Please design the plug that closes one end of a small iron valve body and backs up the spool's return spring. Distances are from the body's flat end face.

- The body is tapped M20 × 1, 12 mm deep. At the mouth is a recess 21.2 mm in diameter and 2.8 deep for an 18 × 2 O-ring.
- The spring is 11 mm outside. Its outer end has to sit 3.1 mm beyond the end face; it pushes with 20 to 34 N.
- Its inner end rests on a 12 mm washer, whose spring side moves from 11.9 to 8.9 mm inside the face. The washer is 1.6 mm thick.
- Oil inside can reach 207 bar if the return line is blocked.

The plug comes out for service with an ordinary spanner. It sits outdoors and gets wet. We build 3,000 valves a year with one plug each.

A spanner head and a thread on one axis suggest hexagon bar: free-cutting steel, 24 mm across flats, turned and zinc plated. The hexagon stays as the 8 mm high head, so nothing has to be milled. Blackening alone would rust outdoors in the wet, so the finish is 8 µm of passivated zinc. That adds 4 × 0.008 = 0.03 mm to the thread's pitch diameter, which is cut 0.03 mm smaller before plating to make room for it.

Under the head an 18 mm neck, 2.8 mm long, carries the O-ring, which the recess squeezes by 20%. The M20 × 1 thread follows, to 10.5 mm. That stops 1.4 mm short of the washer at rest.

A 13 mm blind bore takes the spring and lets the 12 mm washer enter at full stroke. Its floor lies 3.1 mm outside the end face, as the spring needs, and leaves 4.9 mm of head. As a clamped disc at 207 bar that sees 0.75 × 20.7 × (6.5/4.9)² = 27 MPa.

The part in FreeCAD (millimetres):

```python
"""End plug."""

import math

import FreeCAD as App
import Part
from FreeCAD import Vector

M20 = dict(d=20, pitch=1, drill=19)  # the plug gets 0.008 of passivated zinc: cut its pitch diameter 0.03 smaller first
PILOT_L = 76
PILOT_STROKE = 3
PILOT_SPOOL_Y = 26
NOSE_L = PILOT_L / 2 - PILOT_SPOOL_Y - PILOT_STROKE / 2
TUBE_SEAL = dict(bore=18, cord=2, seat=21.2, depth=2.8)  # an O-ring and its recess
PILOT_SPRING = dict(wire=1.2, outer=11, coils=5, free=19.5, fitted=15)  # 20 N, and 34 N at full stroke
PILOT_WASHER_T = 1.6
PILOT_SPRING_Y = PILOT_SPOOL_Y - PILOT_STROKE / 2 + PILOT_WASHER_T
PLUG_AF, PLUG_H, PLUG_BORE = 24, 8, 13
PLUG_FLOOR = PILOT_SPRING_Y + PILOT_SPRING["fitted"] - PILOT_L / 2


def turned(profile):
    """A solid of revolution about Z through (diameter, z) points."""
    points = [Vector(d / 2, 0, z) for d, z in profile]
    face = Part.Face(Part.makePolygon(points + points[:1]))
    return face.revolve(Vector(0, 0, 0), Vector(0, 0, 1), 360)


def shaft(profile):
    return turned([(0, profile[0][1]), *profile, (0, profile[-1][1])])


def plug_shank(thread, seal, length):
    """From the tip: chamfer, thread, and the neck that carries the O-ring."""
    return [(thread["d"] - 1.5 * thread["pitch"], -length), (thread["d"], 0.75 * thread["pitch"] - length),
            (thread["d"], -seal["depth"]), (seal["bore"], -seal["depth"]), (seal["bore"], 0)]


def hexagon_bar(across_flats, length):
    r = across_flats / 2 / math.cos(math.pi / 6)
    points = [Vector(r * math.cos(i * math.pi / 3), r * math.sin(i * math.pi / 3), -length) for i in range(6)]
    return Part.Face(Part.makePolygon(points + points[:1])).extrude(Vector(0, 0, 2 * length))


PLUG_HEAD = [(PLUG_AF - 0.4, 0), (PLUG_AF + 4.6, 1.2), (PLUG_AF + 4.6, PLUG_H - 1.2), (PLUG_AF - 0.4, PLUG_H)]

plug = shaft(plug_shank(M20, TUBE_SEAL, NOSE_L) + PLUG_HEAD)
plug = plug.common(hexagon_bar(PLUG_AF, NOSE_L))
plug = plug.cut(Part.makeCylinder(PLUG_BORE / 2, PLUG_FLOOR + NOSE_L, Vector(0, 0, -NOSE_L)))

result = plug.removeSplitter()
Part.show(result)
```
